Samples run from a stopcock into a test tube through a soft PTFE needle, 2 mm outside and 1 mm inside, and this small connector carries the needle so that no liquid touches the steel port below. It plugs 6.3 mm deep into the port's Luer socket, which has a 4.3 mm mouth, a 6% taper, 8 mm of depth and then a 2.4 mm bore for the needle; on top it takes the stopcock's Luer cone, or a locking Luer fitting, to ISO 80369-7. Fingers pull it out for rinsing with 15 to 30 N, working the stopcock bends it with up to 210 N mm, it must stand water, ethanol, methanol and acetonitrile at 5 to 40 °C, and with 24 in each unit the yearly need is 12,000.

At 12,000 a year a small mould pays, and medical PP suits both the sample and the solvents. The hub is moulded lying down, with slides forming both Luer tapers, so no parting line crosses a sealing face.

The lower cone is 8 mm long with a 3.97 mm tip. Wedged 6.3 mm deep, it leaves 1.7 mm between port and flange. The flange is 9 mm across and gives the fingers an edge to pull on. Above it is a 7.6 mm deep Luer socket with two lugs, 7.8 mm across, for locking fittings.

The needle's bore is 1.9 mm, so the 2 mm tube is a press fit; a 2.4 mm mouth at the cone's tip leads it in. At the top the bore opens into a small cone. The needle's end is flared into it and cannot slip down.

The standard fixes the cone's thickness. At the port's mouth it is 4.35 mm with a 1.9 mm bore, and 210 N mm gives 210 / 7.8 = 27 MPa. PP yields at about 30, so I treat the hub as a spare part.

The part in FreeCAD (millimetres):

```python
"""Needle hub."""

import FreeCAD as App
import Part
from FreeCAD import Vector

ROOT_R = 0.4
LUER_TAPER, LUER_TIP, LUER_MOUTH, LUER_LENGTH = 0.06, 3.97, 4.3, 7.6
SOCKET_D, LUG_D, LUG_W, LUG_H = 6.2, 7.8, 3, 1  # outside of a moulded socket, with two lugs for a Luer lock
HUB_H, HUB_FLANGE_D, HUB_FLANGE, HUB_CONE = 8.4, 9, 1.8, 8
NEEDLE_SEAT = 1.9
NEEDLE_LEAD = 2.4
FLARE_H, FLARE_SLOPE = HUB_H - LUER_LENGTH, 1.5  # keeps the needle in its hub


def rod(d, z0, z1):
    """A cylinder on the z axis."""
    return Part.makeCylinder(d / 2, z1 - z0, Vector(0, 0, z0))


def taper(d0, z0, z1, slope):
    """A cone of diameter d0 at z0 that grows by slope a mm toward z1."""
    length = abs(z1 - z0)
    return Part.makeCone(d0 / 2, (d0 + slope * length) / 2, length, Vector(0, 0, z0), Vector(0, 0, z1 - z0))


def lock_lugs(top):
    """The two lugs at the mouth of a Luer socket."""
    bar = Part.makeBox(2 * LUG_D, LUG_W, 2 * top, Vector(-LUG_D, -LUG_W / 2, 0))
    return rod(LUG_D, top - LUG_H, top).common(bar)


hub = rod(HUB_FLANGE_D, 0, HUB_FLANGE)
hub = hub.fuse(rod(SOCKET_D, HUB_FLANGE, HUB_H))
hub = hub.fuse(taper(LUER_TIP, -HUB_CONE, 0, LUER_TAPER))  # Luer male
hub = hub.removeSplitter()
roots = [
    e for e in hub.Edges
    if isinstance(e.Curve, Part.Circle)
    and LUER_MOUTH < 2 * e.Curve.Radius < HUB_FLANGE_D - 0.01
    and e.Curve.Center.z < HUB_H / 2
]
hub = hub.makeFillet(ROOT_R, roots)
hub = hub.fuse(lock_lugs(HUB_H)).removeSplitter()
hub = hub.cut(taper(LUER_MOUTH, HUB_H, HUB_H - LUER_LENGTH, -LUER_TAPER))  # Luer female
hub = hub.cut(rod(NEEDLE_SEAT, -HUB_CONE, 0))
hub = hub.cut(taper(NEEDLE_LEAD, -HUB_CONE, 1 - HUB_CONE, NEEDLE_SEAT - NEEDLE_LEAD))  # leads the needle in
hub = hub.cut(taper(NEEDLE_SEAT, 0, FLARE_H, FLARE_SLOPE))

result = hub
Part.show(result)
```
